- Closes the long front opening of an electrics bay under a driver's seat, just behind a child's seat.
- Opening: 820 mm wide, 100 mm high, between 30 mm frame bars. Datum: its centre, seen from outside, x to the right and y up.
- Backing strips with M4 threads stand behind the opening at (±398, ±33) and (±33, ±38), their faces 10.9 mm behind the bars' outer faces.
- A screw head, 14 mm across and 4.4 mm high, hangs from the top bar at x = -165, in the panel's way.
- It must take a 100 N push from a foot and come off for service.
- Dark finish to match the bay; indoors. One a year.

This is a flat cover, so a laser-cut sheet needs no tool. I use 4 mm aluminium 6061, powder coated dark.

It measures 819 by 99 mm, which leaves 0.5 mm all round for the coating and the frame's errors. Eight 4.5 mm holes match the strips. The four near the middle matter: they cut the free length from 796 to 365 mm. A 100 N push halfway along that length gives 9.1 N m on a section 99 by 4, about 35 MPa.

A 16 mm circle centred on the opening's top edge at x = -165 cuts a notch round the hanging screw head, so the panel comes off without touching that screw. With 4 mm of sheet in a 10.9 mm recess, the button heads also stay behind the bars' faces.

CAD program (CadQuery, mm):

```python
"""Front panel."""

import cadquery as cq

BAR = 30
OUTER_X, INNER_X, LEFT_X = -620, -360, 230
LEVELS = (580, 710, 810, 910)
FAN_RAIL_Z = 700
PANEL_T, PANEL_GAP, PANEL_SCREW = 4, 0.5, 12
PEDESTAL_MID_X = (OUTER_X + LEFT_X) / 2
LONG_RAIL = LEFT_X - OUTER_X - BAR
LOW_TIER, TIER = LEVELS[1] - LEVELS[0] - BAR, LEVELS[2] - LEVELS[1] - BAR
FAN_TIER = FAN_RAIL_Z - LEVELS[0] - BAR
SIDES = (-1, 1)


def spot_in(frame, *point):
    return (frame * cq.Location(point)).toTuple()[0]


def panel_pitch(height):
    return (TIER if height < FAN_TIER else FAN_TIER) - 2 * PANEL_SCREW


def panel_bars(width, height):
    """A bar behind each end of a panel; the long one also has one at the top and one at the bottom."""
    edges = [(0, width), (180, width)] + [(90, height), (270, height)] * (width == LONG_RAIL)
    return [
        cq.Location((0, 0, 0), (0, 0, 1), turn) * cq.Location((across / 2 - PANEL_SCREW, 0, 0))
        for turn, across in edges
    ]


def panel_screws(width, height, z=0):
    return [spot_in(bar, 0, side * panel_pitch(height) / 2, z) for bar in panel_bars(width, height) for side in SIDES]


def panel(width, height, *holes):
    """Fills an opening of that size. holes: (d, spots)."""
    part = (
        cq.Workplane("XY")
        .box(width - 2 * PANEL_GAP, height - 2 * PANEL_GAP, PANEL_T, centered=(True, True, False))
        .edges("|Z")
        .fillet(2)
        .faces(">Z")
        .workplane(origin=(0, 0, 0))
    )
    for d, spots in ((4.5, panel_screws(width, height)), *holes):
        part = part.pushPoints(spots).hole(d)
    return part


result = panel(LONG_RAIL, LOW_TIER, (16, [(INNER_X - PEDESTAL_MID_X, LOW_TIER / 2)]))
```
